- This piece trims a small underwater robot. Users add or remove it at the waterside to suit fresh water, sea water or extra lamps.
- One step of trim is 45 to 55 g in air.
- It lies on a flat skid, 102 mm wide. Two M3 screws come up through the skid, 36 mm apart, with the datum midway between them.
- Up to eight are stacked on one pair of screws, with 4 mm high nuts on top. A pressure tube passes 32 mm above the skid.
- The robot's belly starts 27 mm from the datum at the front stack and 20 mm at the rear one.
- Wet hands, sand and salt water; no load but its own weight.
- 70 a year.

Eight pieces and a nut have to fit in 32 mm, so each may be 3.5 mm thick at most. I take 3 mm sheet: 8 x 3 + 4 = 28 mm. Stainless steel 316 is dense enough for that and needs no coating in sea water.

The plate is 58 x 36 mm. Less its corners and holes it has 2,062 mm² x 3 mm = 6.2 cm³, which at 8.0 g/cm³ is 49.5 g. It reaches 18 mm toward the belly and so stays 9 mm clear of it at the front stack and 2 mm at the rear one.

Laser cutting gives the outline and both 3.4 mm holes in one step. The corners have a 3 mm radius, and tumbling takes off the burr that would cut wet fingers. The plate is symmetrical, so it can go on either way round.

CAD program (FreeCAD, mm):

```python
"""Trim weight. 50 g, stacked on the skids. Four or five of the front stack come off when two lamps go on; for sea water each stack takes two more, the front one on longer screws"""

import FreeCAD as App
import Part
from FreeCAD import Vector

CLEAR_M3 = 3.4
WEIGHT_W = 58
WEIGHT_L = 36
WEIGHT_T = 3
WEIGHT_BOLT_X = 18


def both(points):
    return [(s * x, y) for x, y in points for s in (1, -1)]


WEIGHT_SPOTS = both([(WEIGHT_BOLT_X, 0)])

plate = Part.makeBox(WEIGHT_W, WEIGHT_L, WEIGHT_T, Vector(-WEIGHT_W / 2, -WEIGHT_L / 2, 0))
corners = [
    e for e in plate.Edges
    if abs(e.BoundBox.ZLength - WEIGHT_T) < 0.01 and abs(e.CenterOfMass.z - WEIGHT_T / 2) < 0.01
]
weight = plate.makeFillet(3, corners)
for x, y in WEIGHT_SPOTS:
    weight = weight.cut(Part.makeCylinder(CLEAR_M3 / 2, WEIGHT_T + 2, Vector(x, y, -1)))

result = weight
Part.show(result)
```
